Two of these, 17 mm either side of the centreline, carry a robot's sloping circuit board above its deck. Ten a year.

Datum: x forward from the axle, y up from the deck's top.

- The board's underside is 15 mm up at x 0 and falls forward at 15°.
- The board has 2.4 mm holes 19 mm up the slope and 33 mm down it from that point. It is 1.6 mm thick.
- The deck has 3.4 mm holes at x −10 and 12, where it is 2 mm thick. Screws can come from below.
- A rubber peg sticks out 1.6 mm under the board, 22.5 mm down the slope, right above one stand.
- Load: the 36 g board and a 10 N thumb on its keys.

The slope lies in the stand's own plane, so a flat profile can hold it: ABS sheet, 6 mm thick, milled to outline and standing on edge. It must not be laser-cut: ABS melts and chars, and its fumes hold hydrogen cyanide. A 6 mm cutter leaves a 3 mm radius in the inside corners, drawn sharp, where nothing else sits. No bending or separate wedges are needed.

Two posts, 8 mm wide, rise to the board with their tops cut at 15°, so it lies flat on them. The rear one is about 20 mm high and the front one about 6 mm. A bar joins them along the deck. It is 8 mm high over the two deck screws, enough for 7.5 mm of a 2.9 × 9.5 screw. Ahead of them it drops to 5 mm, and so passes under the rubber peg.

All screws go into the sheet's edges, and 6 mm leaves 1.5 mm of plastic beside the larger ones. A jig drills the pilots: 2.3 mm for the deck, and 1.7 mm square to the slope for the board.

The model, in build123d:

```python
"""Board stand. x is the robot's, y rises from the deck."""

from build123d import *

DOWN = (Align.CENTER, Align.CENTER, Align.MAX)
PILOT_22 = 1.7
PILOT_29 = 2.3
DECK_T, DECK_Z = 6, 50
DECK_TOP = DECK_Z + DECK_T
BOARD_Z = 71
BOARD_TILT = 15
STAND_T = 6
STAND_POSTS = (-19, 33)
STAND_POST_W = 8
STAND_BAR_H = 8
STAND_SCREW_X, STAND_PILOT_DEPTH = (-10, 12), 8
BOARD = Location((0, 0, BOARD_Z), (0, BOARD_TILT, 0))


def point(frame, x=0, y=0, z=0):
    return (frame * Pos(x, y, z)).position


def stand_top(x):
    """A point of the board's underside in the stand's own plane."""
    at = point(BOARD, x)
    return at.X, at.Z - DECK_TOP


rear, front = ([stand_top(x + side * STAND_POST_W / 2) for side in (-1, 1)] for x in STAND_POSTS)
with BuildPart() as stand:
    with BuildSketch():
        Polygon((rear[0][0] - 3, 0), (front[1][0], 0), front[1], front[0], (front[0][0] - 2, STAND_BAR_H - 3), (STAND_SCREW_X[1] + 8, STAND_BAR_H - 3), (STAND_SCREW_X[1] + 5, STAND_BAR_H), (rear[1][0], STAND_BAR_H), rear[1], rear[0], align=None)
    extrude(amount=STAND_T)
    with Locations(*[Location((x, 0, STAND_T / 2), (90, 0, 0)) for x in STAND_SCREW_X]):
        Hole(PILOT_29 / 2)
    with Locations(*[Location((*stand_top(x), STAND_T / 2), (0, 0, -BOARD_TILT)) * Rot(-90, 0, 0) for x in STAND_POSTS]):
        Cylinder(PILOT_22 / 2, STAND_PILOT_DEPTH, align=DOWN, mode=Mode.SUBTRACT)

result = stand.part
```
